Thirty thousand a year of a small pinion for a servo's fastest compound gear, 3,300 rpm in grease, 0.077 N·m at stall.

It turns on a fixed 2.5 mm hardened pin. Heights are from the lower thrust face, the flange of a brass bush under the pinion, in mm, with the pinion lifted 0.1 off it. A steel wheel sits on the pinion's lower end from 0.1 to 1.1; its toothed hole is 4.5 outside and 4.0 inside, cut to the pinion's tooth form. The pinion drives a wheel of 47 teeth, module 0.3, 20°, shifted −0.4, at 9.15 centres, which lies from 1.5 to 3.0.

Above, on the same pin, another gear has its end face at 3.4 and can itself lift by 0.1. The two gears bear on each other. Watch the output wheel on the far side: its underside is at 3.5, and its teeth come within 2.16 of the pin's axis. Bores under 3 mm can't be ground after hardening here.

The centres call for 61 teeth at module 0.3, so the pinion has 14. With an outward shift of 0.4 module they are 5.04 mm over the tips, a radius of 2.52 mm. That is 0.36 mm more than the output wheel leaves free.

The pinion is 3.2 mm long. When both gears on the pin lift through their play, its top rises by 0.3 mm from rest, to 3.5, and reaches the output wheel's underside. Full-length teeth would therefore touch. I turn the top 0.3 mm down to a plain collar of 3.6 mm, which stays inside the free radius and still gives the upper gear a thrust face. The teeth now keep at least 0.3 mm below the output wheel.

At the other end the tips are ground to 4.51 mm over 1.0 mm, for a light press into the wheel; the flanks carry the torque. Material is case-hardening steel, hobbed and hardened. The bore is reamed to 2.53 mm beforehand, leaving 0.58 mm of wall under the teeth.

The model, in CadQuery:

```python
"""First pinion. z = 0 is its lower end, which lies 0.1 above the brief's lower thrust face."""

import math
import cadquery as cq

LEAD_IN = 0.3
STAGE_1 = (0.3, 9, 53, 1.0)
STAGE_2 = (0.3, 14, 47, 1.5)
PRESSURE_ANGLE, SHIFT = 20, 0.4  # pinions are shifted out and wheels in


def pinion_d(stage):
    return stage[0] * (stage[1] + 2 + 2 * SHIFT)


CENTRE_PIN_D = 2.5
PIN_PLAY = 0.03
STUB_1 = (4.5, 4.0, STAGE_1[3])
STUB_PRESS = 0.01
EDGE = 0.1
PINION_1_L = 3.2
COLLAR_D, COLLAR_H = 3.6, 0.3  # the first pinion ends in a plain thrust collar, which keeps its teeth clear of the output wheel's


def polar(r, angle):
    return (r * math.cos(angle), r * math.sin(angle))


def half_tooth(r, module, teeth, shift, thinned):
    """Half the angle that an involute tooth spans at radius r."""
    alpha = math.radians(PRESSURE_ANGLE)
    here = math.acos(min(1.0, module * teeth / 2 * math.cos(alpha) / r))
    width = module * (math.pi / 2 + 2 * shift * math.tan(alpha)) - thinned
    return width / (module * teeth) + math.tan(alpha) - alpha - math.tan(here) + here


def toothed(module, teeth, shift, thinned):
    """An involute outline with one tooth on +x and rounded roots."""
    pitch = module * teeth / 2
    tip = pitch + module * (1 + shift)
    root = pitch - module * (1.25 - shift)
    foot = root + 0.2 * module
    radii = [foot + (tip - foot) * k / 5 for k in range(6)]
    spans = [half_tooth(r, module, teeth, shift, thinned) for r in radii]
    step = 2 * math.pi / teeth
    outline = cq.Workplane("XY").moveTo(*polar(foot, -spans[0]))
    for k in range(teeth):
        rise = [polar(r, k * step - s) for r, s in zip(radii, spans)]
        fall = [polar(r, k * step + s) for r, s in zip(radii, spans)][::-1]
        outline = (
            outline.spline(rise[1:], includeCurrent=True)
            .threePointArc(polar(tip, k * step), fall[0])
            .spline(fall[1:], includeCurrent=True)
            .threePointArc(polar(root, (k + 0.5) * step), polar(foot, (k + 1) * step - spans[0]))
        )
    return outline.close()


def pinion_outline(stage):
    return toothed(stage[0], stage[1], SHIFT, 0)


def turned(points):
    """A solid turned about z from a half section through (diameter, z) points."""
    return (
        cq.Workplane("XZ")
        .polyline([(d / 2, z) for d, z in points])
        .close()
        .revolve(360, (0, 0, 0), (0, 1, 0))
    )


def stub_pinion(stage, length, stub, pin_d):
    """A pinion whose lower end is ground down to a toothed stub with a lead-in."""
    press_d, stub_l, bore_d = stub[0] + STUB_PRESS, stub[2], pin_d + PIN_PLAY
    envelope = turned([(bore_d, EDGE), (bore_d + 2 * EDGE, 0), (press_d - 2 * EDGE, 0), (press_d, LEAD_IN), (press_d, stub_l),
                       (2 * press_d, stub_l), (2 * press_d, length), (bore_d, length)])
    return pinion_outline(stage).extrude(length).intersect(envelope)


blank = stub_pinion(STAGE_2, PINION_1_L, STUB_1, CENTRE_PIN_D)
collar_cut = (
    cq.Workplane("XY", origin=(0, 0, PINION_1_L))
    .circle(pinion_d(STAGE_2))
    .circle(COLLAR_D / 2)
    .extrude(-COLLAR_H)
)

result = blank.cut(collar_cut)
```
